This bar is a folding chair's left front leg and back post, leaning 59.5° to the floor; its datum is the rear seat pivot, 389 mm above it. Along its centreline, a back rail is centred 322 mm up and a front stretcher 379 mm down, each held to the inner face by a 7 x 60 screw 16 mm beyond the board's middle and an 8 mm dowel, standing out 17 mm, 16 mm before it; a 10 mm rod, set in epoxy, enters 17.3 mm at 150 mm down, and at the pivot a 7 x 45 screw with an 11 mm countersunk head runs into a 22 mm rail 1.7 mm away. It takes 225 N rearward at the back rail, 870 N from the rod and 490 N up at the toe, indoors, must stay under 800 mm high, and 20,000 are needed a year.

I choose pine, 45 x 22 mm, with the grain along the bar. The push on the back gives 225 × sin 59.5° × 322 = 62 Nm at the pivot, 8.4 MPa. The toe's 490 N, 168 mm ahead of the rod, gives 82 Nm at the rod's hole, about 11 MPa. Ordinary structural pine is rated at 24.

Of the 45 mm pivot screw, 45 − 22 − 1.7 = 21.3 mm enters the rail, so its tip stays inside. The rod and dowel holes are 18 mm deep and stop 4 mm short of the outer face. The rod's hole is 10.2 mm wide, with room for epoxy, and its mean pressure is about 5 MPa.

Screw holes are 7.2 mm, close on the shank, and countersunk from outside. A CNC router cuts the outline and holes from planed stock. The bar is 825 mm long and tops out at 714 mm. Its foot is cut to the floor line, and the edges are rounded to 2 mm.

The model, in CadQuery:

```python
"""Left upright, drawn flat: the origin is the rear seat pivot at mid-thickness, +X runs up the bar and +Z points outward."""

from math import radians, sin, tan
import cadquery as cq

BAR_W, BAR_T, EASE = 45, 22, 2  # the bar's width and thickness; radius of its edges
SEAT_H = 430
SEAT_T = 16
PIVOT_DROP = 25  # below the seat's underside
LEAN = 59.5  # to the floor
UPRIGHT_L, UPRIGHT_TOP, TOP_CLIP = 825, 366, 3
BACK_AT, ROD_AT, FRONT_AT = 322, -150, -379
ROD_D = 10
SCREW_HEAD = 11
DOWEL_D = 8
SCREW_HOLE = 7.2  # close on the shank, so that both bars hold a pivot screw square
ROD_HOLE = ROD_D + 0.2  # room for the epoxy
FIX = 16  # screw and dowel lie this far each side of a board's middle
BACK_SCREW = BACK_AT + FIX
FRONT_SCREW = FRONT_AT - FIX
BACK_DOWEL = BACK_AT - FIX
FRONT_DOWEL = FRONT_AT + FIX
BLIND_DEPTH = 18
PIVOT_Z = SEAT_H - SEAT_T - PIVOT_DROP


def foot(lean, toe):
    """Heel, toe and tip of a bar that leans from a pivot: a floor cut, and what is left of its square end."""
    floor, slope = -PIVOT_Z / sin(radians(lean)), tan(radians(lean))
    return [(floor + BAR_W / 2 / slope, -BAR_W / 2), (toe, (floor - toe) * slope), (toe, BAR_W / 2)]


UPRIGHT_FOOT = foot(LEAN, UPRIGHT_TOP - UPRIGHT_L)

outer_face = cq.Workplane("XY", origin=(0, 0, BAR_T / 2))
inner_face = cq.Workplane("XY", origin=(0, 0, -BAR_T / 2))

upright = (
    cq.Workplane("XY")
    .polyline([*UPRIGHT_FOOT[::-1], (UPRIGHT_TOP, -BAR_W / 2), (UPRIGHT_TOP, BAR_W / 2)])
    .close()
    .extrude(BAR_T / 2, both=True)
    .edges("|Z and >X")
    .chamfer(TOP_CLIP)
    .faces("|Z")
    .edges()
    .fillet(EASE)
)

upright = (
    upright.copyWorkplane(outer_face)
    .pushPoints([(BACK_SCREW, 0), (0, 0), (FRONT_SCREW, 0)])
    .cskHole(SCREW_HOLE, SCREW_HEAD, 90)
)

upright = (
    upright.copyWorkplane(inner_face)
    .pushPoints([(BACK_DOWEL, 0), (FRONT_DOWEL, 0)])
    .circle(DOWEL_D / 2)
    .cutBlind(BLIND_DEPTH)
)

upright = (
    upright.copyWorkplane(inner_face)
    .pushPoints([(ROD_AT, 0)])
    .circle(ROD_HOLE / 2)
    .cutBlind(BLIND_DEPTH)
)

result = upright
```
